Inside a soil probe, a gear motor hangs above a ring-shaped lifting cam, and this part joins the two. Heights are from the cam's underside, upward. The cam has a 12 mm bore, is 18 mm high and is pressed down by a spring load of 35 N, which the part must carry. An M3 set screw in the cam, at 4 mm, bears on the part, so that the cam turns with it. The motor's 6 mm shaft, with a flat 2.5 mm from its axis, comes down to 48 mm; the motor's collar ends at 62 mm. Between 50 and 56 mm the part passes a 13 mm hole in a fixed sleeve, where a 3.5 mm side hole at 53 mm admits a key. A hammer rises to 4 mm below the cam. The motor can give 1.2 N m. The space is greased. One is needed a year.

The job is to hang a cam from a motor shaft, so I make a headed stem: the 16 mm head under the cam carries the 35 N. It is 3 mm thick, which leaves 1 mm to the rising hammer.

The shank is 11.9 mm, 0.1 mm loose in the cam and free in the sleeve's 13 mm hole. It ends at 60 mm, 2 mm short of the motor's collar. From the top a reamed 6.02 mm bore, 13 mm deep, takes the motor's shaft.

An M3 thread at 53 mm lines up with the sleeve's side hole. Its set screw bears on the shaft's flat, so the stem can be freed without taking the sleeve off first. The cam's own set screw grips the round shank: 1.2 N m at a radius of 5.95 mm is 202 N, and a well-tightened M3 set screw holds about 600 N by handbook values, so the shank needs no flat.

Stainless steel 303 turns cleanly; the bore is reamed first and the outside then turned against the tailstock, which keeps both on one axis. At 1.2 N m the hollow end sees only about 4 MPa in shear.

The part in build123d (millimetres):

```python
"""Cam stem, upright. The cam's underside, from which the brief counts heights, lies at z = 145."""

from collections import namedtuple
from build123d import *

PITCH = {2.5: 0.45, 3: 0.5, 4: 0.7, 5: 0.8, 6: 1.0}
PIN_D = 4
TUBE_Z = (70, 296)
NOSE_FLANGE = 2
NOSE_GUIDE = 16
ROD_PLAY = 14
PAD_T = 3
RING_MAGNET = (18, 10.1, 3)
ANVIL_H = 10
FOLLOW = 2
HAMMER_L = 46
HAMMER_PIN_Z = 40
LIFT = 12
CAM_BASE = 4
STEM_D = 12
STEM_HEAD = 3
OVERRUN = 2  # stays under the hammer's pin at the blow, so that the cam doesn't take it
CAM_H = CAM_BASE + OVERRUN + LIFT
CAM_GUIDE_T = 6
SPRING_L = 24
MOTOR_SEAT_T = 8
NOSE_Z = TUBE_Z[0] - NOSE_FLANGE
PAD_Z = NOSE_Z + NOSE_GUIDE + 1
ANVIL_Z = PAD_Z + PAD_T + RING_MAGNET[2]
HAMMER_Z = ANVIL_Z + ANVIL_H + ROD_PLAY - FOLLOW + LIFT
CAM_Z = HAMMER_Z + HAMMER_PIN_Z - PIN_D / 2 - CAM_H
SPRING_TOP = HAMMER_Z + HAMMER_L + SPRING_L
MOTOR_SEAT_Z = SPRING_TOP + CAM_GUIDE_T
DOWN = (0, 0, -1)
RIGHT = (-1, 0, 0)
ON = (Align.CENTER, Align.CENTER, Align.MIN)
Holes = namedtuple("Holes", "kind d depth way spots sink fine", defaults=[0, 0])  # kind: through, flat, blind, pointed, tap, tap through, ream, ream through; sink: diameter of a countersink; fine: pitch of a fine thread


def pitch_of(holes):
    return holes.fine or PITCH[holes.d]


def pilot_of(holes):
    """Diameter and depth of the drill that goes before a tap or reamer."""
    if holes.kind.startswith("tap"):
        return round(holes.d - pitch_of(holes), 2), holes.depth + 3 * pitch_of(holes)
    return round(holes.d - 0.2, 1), holes.depth + 1


def drill(*tables):
    """Cuts tables of holes into the part that is being built."""
    for holes in tables:
        with Locations(*[Plane(spot, z_dir=holes.way) for spot in holes.spots]):
            Cylinder(holes.d / 2, holes.depth, align=ON, mode=Mode.SUBTRACT)
            if holes.kind in ("tap", "ream"):
                d, depth = pilot_of(holes)
                Cylinder(d / 2, depth, align=ON, mode=Mode.SUBTRACT)
            if holes.sink:
                Cone(holes.sink / 2, 0, holes.sink / 2, align=ON, mode=Mode.SUBTRACT)
            if holes.kind == "pointed":
                with Locations((0, 0, holes.depth)):
                    Cone(holes.d / 2, 0, 0.3 * holes.d, align=ON, mode=Mode.SUBTRACT)


def stepped(z, *steps, edge=0.3, bore=False):
    """(radius, z) along a row of (diameter, end) steps from z, with every outer corner chamfered."""
    way, line = -1 if bore else 1, []
    for k, (d, end) in enumerate(steps):
        r = d / 2
        rises = [not 0 <= j < len(steps) or way * (d - steps[j][0]) > 2.5 * edge for j in (k - 1, k + 1)]
        line += [(r - way * edge, z), (r, z + edge)] if rises[0] else [(r, z)]
        line += [(r, end - edge), (r - way * edge, end)] if rises[1] else [(r, end)]
        z = end
    return line


def section(outside, inside=None):
    """Half section of a round piece, to be revolved about z."""
    with BuildSketch(Plane.XZ) as half:
        Polygon(*outside, *reversed(inside or [(0, outside[0][1]), (0, outside[-1][1])]), align=None)
    return half.sketch


MOTOR_SEAT_TOP = MOTOR_SEAT_Z + MOTOR_SEAT_T
STEM_TOP, STEM_SCREW_Z = MOTOR_SEAT_TOP - 4, MOTOR_SEAT_Z - CAM_GUIDE_T / 2
CAM_STEM_OUTSIDE = stepped(CAM_Z - STEM_HEAD, (STEM_D + 4, CAM_Z), (STEM_D - 0.1, STEM_TOP))
CAM_STEM_BORE = Holes("ream", 6.02, 13, DOWN, [(0, 0, STEM_TOP)])
CAM_STEM_HOLES = [Holes("tap through", 3, 4, RIGHT, [(STEM_D / 2, 0, STEM_SCREW_Z)])]

with BuildPart() as stem:
    revolve(section(CAM_STEM_OUTSIDE), Axis.Z)
    drill(CAM_STEM_BORE, *CAM_STEM_HOLES)

result = stem.part
```
